In a cassette elevator, a slotted optical sensor watches a small flag that rises when the swing lock opens. Design the support that holds this sensor above the swing plate. The datum is the midpoint between two M3 threads in the plate's top; forward is toward the flag.

- The threads are 19 mm apart, across the forward direction, in 9.5 mm plate.
- The sensor is 6.35 mm thick, with its beam at half thickness. Its foot, 25.4 x 8 mm, has two holes centred over the threads. Its fork reaches 14 mm forward, and its leads leave at the back.
- The flag's near edge is 7.5 mm forward. Its top edge stands 11 mm above the plate when locked and 17 mm when open. The beam must be clear when locked and cut when open.
- A solenoid 18 mm in diameter stands 11.5 mm forward and 19 mm to one side.
- Cleanroom air; no load but the sensor's few grams.
- Yearly need: 200.

Height is what matters here. Screwed straight to the plate, the sensor would have its beam at 3.2 mm, and the flag would block it in both positions. A 12.7 mm block raises the beam to 15.9 mm: 4.9 mm above the locked flag, and 1.1 mm below the edge of the raised one.

I mill it from 12.7 mm aluminium 6061-T6 bar, so the stock already has the right height, and anodise it.

- It is 25.4 mm wide, like the sensor's foot, and ends flush with the foot 4 mm forward. That leaves 3.5 mm to the flag.
- The upright corners have a 2 mm radius. This gives 1.6 mm to the solenoid, where a sharp corner would leave 0.8 mm.
- Two 3.4 mm through holes let one pair of long M3 screws clamp sensor and block to the plate, so the block needs no threads.

Behind the screws it runs back 21.5 mm, under the leads.

The model, in FreeCAD:

```python
"""Sensor block."""

import FreeCAD as App
import Part
from FreeCAD import Vector

SIDES = (-1, 1)
BAR = 12.7
CLEAR = {2.5: 2.9, 3: 3.4, 4: 4.5, 5: 5.5, 6: 6.6, 8: 9}
SIDE_FORK_W = 25.4
SIDE_FORK_HOLES = 19
SIDE_FORK_HEEL = 4

riser = Part.makeBox(SIDE_FORK_HEEL + 21.5, SIDE_FORK_W, BAR, Vector(-21.5, -SIDE_FORK_W / 2, 0))
riser = riser.makeFillet(2, [e for e in riser.Edges if e.BoundBox.ZLength > BAR / 2])
for side in SIDES:
    riser = riser.cut(Part.makeCylinder(CLEAR[3] / 2, BAR, Vector(0, side * SIDE_FORK_HOLES / 2, 0)))

result = riser
Part.show(result)
```
